- Half of a horizontal brace between two neighbouring arms of a drone. It keeps the arms from swinging sideways.
- Datum: the inner end. The tube is 341.5 mm long.
- Both ends are bonded into sockets 34 mm deep, made for an octagon 48 high × 34 mm wide with corners cut by 10 mm and rounded by 5 mm; they leave 0.2 mm a side for the epoxy.
- M3 screws threaded in the sockets' outer wall reach through the tube's wall as pegs: 8.5, 25.5, 316.5 and 332.5 mm from the datum, 10 mm above and below the middle.
- Loads: about 200 N along the tube from rotor torque; about 90 N sideways at the brace's middle when a stowed arm is pulled free. The whole brace spans 684 mm.
- Some carry a clamped sensor, whose clamp slides on over the tube with 0.05 mm of play a side.
- Outdoors; 96 a year.

The sockets settle the outline and the length, so material and wall are what remain to choose. The loads are low: 90 N at the middle of a 684 mm brace bends it with 15 N·m, about 10 MPa on a section of roughly 1,600 mm³. Strength would allow a very thin wall.

Two other things set it at 1.2 mm. The M3 pegs need an edge to bear on, and a clamped sensor must not dent the flats. At 1.2 mm the tube still weighs only about 150 g.

I choose 6063-T6, which extrudes well in thin hollow sections and is strong enough here. With 96 a year, a die for extruding, one for drawing and a saw cost less work than bending and seaming sheet. The fits call for the drawing: as extruded, the 48 mm may vary by some 0.4 mm either way, which could use up the sockets' 0.2 mm a side and jam in the sensor's clamp. So the tube is drawn to 48 × 34 mm over its flats, +0/−0.15 mm. Eight 3.2 mm holes are drilled in a jig, all through the outer wall, so the other faces stay whole. The 0.2 mm over the screw lets the pegs enter while the epoxy is still wet. Black anodising protects the tube outdoors.

CAD program (build123d, mm):

```python
"""Brace tube."""

import math
from build123d import *

BOTH = (1, -1)
UP = (0, 0, 1)
FRONT = (0, -1, 0)
UNDER = (Align.CENTER, Align.CENTER, Align.MAX)
FRAME_TUBE, FRAME_WALL = (48, 34, 10, 5), 1.2
BRACE_END_X = 342
SPLICE_SCREW_X, END_SCREW_X, BRACE_SCREW_Z = (9, 26), (-9, -25), 10


def outline(corners, plane=Plane.XY):
    """A face from its corners, (x, y) or (x, y, radius)."""
    if sum(a[0] * b[1] - b[0] * a[1] for a, b in zip(corners, corners[1:] + corners[:1])) < 0:
        corners = corners[::-1]
    turns = []
    for before, corner, after in zip(corners[-1:] + corners, corners, corners[1:] + corners[:1]):
        tip = Vector(corner[:2])
        back, on = ((Vector(c[:2]) - tip).normalized() for c in (before, after))
        half, radius = math.radians(back.get_angle(on)) / 2, sum(corner[2:])
        turns.append([tip + back * radius / math.tan(half), tip + (back + on).normalized() * radius * (1 / math.sin(half) - 1), tip + on * radius / math.tan(half)] if radius else [tip])
    edges = []
    for turn, following in zip(turns, turns[1:] + turns[:1]):
        edges += [Edge.make_three_point_arc(*turn)] if turn[1:] else []
        edges.append(Edge.make_line(turn[-1], following[0]))
    return plane * Face(Wire(edges))


def mirrored(half):
    """The corners of a right half, and those of the left after them."""
    return half + [(-c[0], *c[1:]) for c in half[::-1]]


def octagon_corners(tube, grow=0.0):
    width, depth, cut, radius = tube
    x, y, c, r = width / 2 + grow, depth / 2 + grow, cut + grow * (2 - math.sqrt(2)), radius + grow
    return mirrored([(x - c, -y, r), (x, c - y, r), (x, y - c, r), (x - c, y, r)])


def octagon(tube, grow=0.0, plane=Plane.XY):
    return outline(octagon_corners(tube, grow), plane)


def seat(point, normal=UP):
    """Where a screw's head bears; z points out of the work."""
    return Location(Plane(origin=point, z_dir=normal))


def drill(seats, diameter, depth):
    with Locations(*seats):
        Cylinder(diameter / 2, depth, align=UNDER, mode=Mode.SUBTRACT)


BRACE_L = BRACE_END_X - 0.5


def brace_seats(along, over=0.0):
    return [seat((i * BRACE_SCREW_Z, -FRAME_TUBE[1] / 2 - over, z), FRONT) for z in along for i in BOTH]


section = FRAME_TUBE
wall = FRAME_WALL
length = BRACE_L
holes = [(brace_seats([z - 0.5 for z in SPLICE_SCREW_X] + [BRACE_L + z for z in END_SCREW_X]), 3.2)]

with BuildPart() as part:
    extrude(octagon(section), length)
    extrude(octagon(section, -wall), length, mode=Mode.SUBTRACT)
    for seats, diameter in holes:
        drill(seats, diameter, wall + 1)

result = part.part
```
